A trainer's motor brakes into a resistor, which must lose 30 W inside a plastic head. Air comes up into the head from the trainer's hollow column, and leaves by slots in the head's underside, which the fan faces. Design what cools it; 2,000 a year. Datum is the resistor's centre on a steel mounting plate. The resistor's foot is 65.5 mm long in the direction of the air and 47.5 mm wide. Its four M4 screws, 35 mm apart along the air and 37 mm across it, go on into the plate. A fan of 40 × 40 × 15 mm, with holes 32 mm apart, must be carried beside the resistor, centred 45 mm to one side. It moves about 2.5 litres a second. There are 50 mm of height above the plate.

The section is the same all along, so a finned 6063-T6 extrusion sawn to 66 mm does the job with little machining. One side is a flat land for the resistor. The other has seven fins across the fan's full width.

The fins are 32 mm high at 6.3 mm pitch and give 7 × 2 × 32 × 66 mm = 0.03 m². The air warms by 30 / (1.2 × 1005 × 0.0025) = 10 K. The 8 mm base carries the heat sideways: 30 W over 45 mm of a 66 × 8 mm section costs about 13 K. It also has room for the fan's two M3 threads, drilled into its end.

Fins taper from 2.8 to 1.6 mm. Four 4.5 mm holes let the resistor's screws clamp resistor, sink and plate together. Black anodising protects the surface.

CAD program (FreeCAD, mm):

```python
"""Head sink. Carries the head's resistor on its land, and on its end the fan, which draws through the fins."""

import math
import FreeCAD as App
import Part
from FreeCAD import Vector

RESISTOR = (65.5, 47.5, 24)
RESISTOR_HOLES = (35, 37)
FAN, FAN_HOLES, FAN_AHEAD, FAN_TAP = (40, 15), 32, 45, (3, 2.5, 6.5, 9)  # it stands so far ahead of the head's resistor
SINK_FIN, SINK_LONG, SINK_BASE, SINK_HIGH = 2.2, (100, 66), (4, 8), (12, FAN[0])  # in each pair, here and below, the second value is this sink's; the first is that of another sink, in the trainer's column
SINK_FINS, SINK_PITCH = (12, 7), (RESISTOR_HOLES[0] / 4, 6.3)
CLEAR = {3: 3.4, 4: 4.5, 5: 5.5, 6: 6.6, 8: 9}


def corners_of(size):
    return [(i * size[0] / 2, j * size[1] / 2) for i, j in ((-1, -1), (1, -1), (1, 1), (-1, 1))]


def polygon(corners):
    points = [Vector(x, y, 0) for x, y in corners]
    return Part.Face(Part.makePolygon(points + points[:1]))


def bore(d, start, way, long):
    return Part.makeCylinder(d / 2, long, start, way)


def blind(d, tap, start, way, thread, deep):
    """A tapped blind hole: the thread at its major diameter, then the drilled hole and its point."""
    point = tap / 2 / math.tan(math.radians(59))
    drilled = bore(tap, start, way, deep)
    tip = Part.makeCone(tap / 2, 0, point, start + way * deep, way)
    return bore(d, start, way, thread).multiFuse([drilled, tip])


def sink_section(k, middle=0, land=0):
    """The corners of the sink in the column (0) or the head (1): tapered fins about that middle, on a base that reaches back to land."""
    base, high, root, tip = SINK_BASE[k], SINK_HIGH[k], SINK_FIN / 2 + 0.3, SINK_FIN / 2 - 0.3
    places = [middle + ((SINK_FINS[k] - 1) / 2 - n) * SINK_PITCH[k] for n in range(SINK_FINS[k])]
    fins = [corner for x in places for corner in ((x + root, base), (x + tip, high), (x - tip, high), (x - root, base))]
    rear = min(land, fins[-1][0] - 1)
    return [(rear, 0), (fins[0][0], 0), *fins, (rear, base)]


HEAD_SINK = sink_section(1, FAN_AHEAD, -RESISTOR[1] / 2)
FAN_SCREWS = [Vector(FAN_AHEAD + k * FAN_HOLES / 2, (FAN[0] - FAN_HOLES) / 2, SINK_LONG[1] / 2) for k in (-1, 1)]

sink = polygon(HEAD_SINK).extrude(Vector(0, 0, SINK_LONG[1]))
sink.translate(Vector(0, 0, -SINK_LONG[1] / 2))
sink = sink.cut([bore(CLEAR[4], Vector(x, 0, z), Vector(0, 1, 0), SINK_BASE[1]) for x, z in corners_of(RESISTOR_HOLES[::-1])])
sink = sink.cut([blind(*FAN_TAP[:2], at, Vector(0, 0, -1), *FAN_TAP[2:]) for at in FAN_SCREWS])

result = sink
Part.show(result)
```
